- Spaces a piston from its rod's shoulder and, on one of the two rods, carries a sensing magnet. The field must not be drawn off.
- Datum: the rod's shoulder, z = 0, 5.34 mm across. The rod's pilot beyond it is 4.17 mm.
- Piston's front face at z = 5, with an opening 4.8 mm across.
- Magnet ring 9.4 x 6 x 3 mm, brittle, lying against the piston. A rubber ring, 6 mm bore and 1 mm cord, presses it there and should be squeezed by a fifth.
- A soft ring, 8.6 mm across, pushes on the front at full stroke.
- Thrust 78.5 N at 1 MPa. Bore round it all: 10 mm.
- Both rods use the same part: 40,000 a year.

The magnet must not carry the thrust, so a sleeve inside it does. The sleeve is 5.9 mm across, passes through the magnet's 6 mm hole and is clamped between shoulder and piston. Its end bears on 5.7 mm², so 78.5 N gives 14 MPa, besides the tightening force.

The 1.2 mm flange leaves 5 - 1.2 - 3 = 0.8 mm for the 1 mm rubber cord: the squeeze asked for. It also backs up the soft ring at full stroke. Shear at its root is 78.5 / (π x 5.9 x 1.2) = 3.5 MPa. At 9.4 mm across it clears the bore by 0.3 mm all round.

Stainless 303 is barely magnetic and cuts well, so the part is turned from bar. The bore is reamed to 4.2 mm, to be centred on the pilot.

CAD program (build123d, mm):

```python
"""Magnet holder. The flange bears on the rod's shoulder at z = 0; the piston clamps the sleeve, so that the magnet bears only its washer's force."""

from build123d import *

LEAD = 0.3
SMALL_EDGE = 0.2
PILOT_D = 4.2
HOLDER_D, HOLDER_FLANGE, HOLDER_L, HOLDER_SLEEVE_D = 9.4, 1.2, 5, 5.9


def half_section(*points):
    """The half section of a round shape about z, through (diameter, z) points."""
    with BuildSketch(Plane.XZ) as section:
        with BuildLine():
            Polyline(*[(d / 2, z) for d, z in points], close=True)
        make_face()
    return section.sketch


def band(inner, outer, start, width):
    """The half section of a groove or a ring."""
    return half_section((inner, start), (outer, start), (outer, start + width), (inner, start + width))


def rims(builder, *circles):
    """The round edges about z with these (diameter, z)."""
    return [e for e in builder.edges().filter_by(GeomType.CIRCLE)
            if any(abs(2 * e.radius - d) < 1e-4 and abs(e.arc_center.Z - z) < 1e-4 for d, z in circles)]


with BuildPart() as holder:
    revolve(band(PILOT_D, HOLDER_SLEEVE_D, 0, HOLDER_L), Axis.Z)
    revolve(band(PILOT_D, HOLDER_D, 0, HOLDER_FLANGE), Axis.Z)
    chamfer(rims(holder, (HOLDER_D, 0), (HOLDER_D, HOLDER_FLANGE)), LEAD)
    chamfer(rims(holder, (HOLDER_SLEEVE_D, HOLDER_L), (PILOT_D, 0)), SMALL_EDGE)

result = holder.part
```
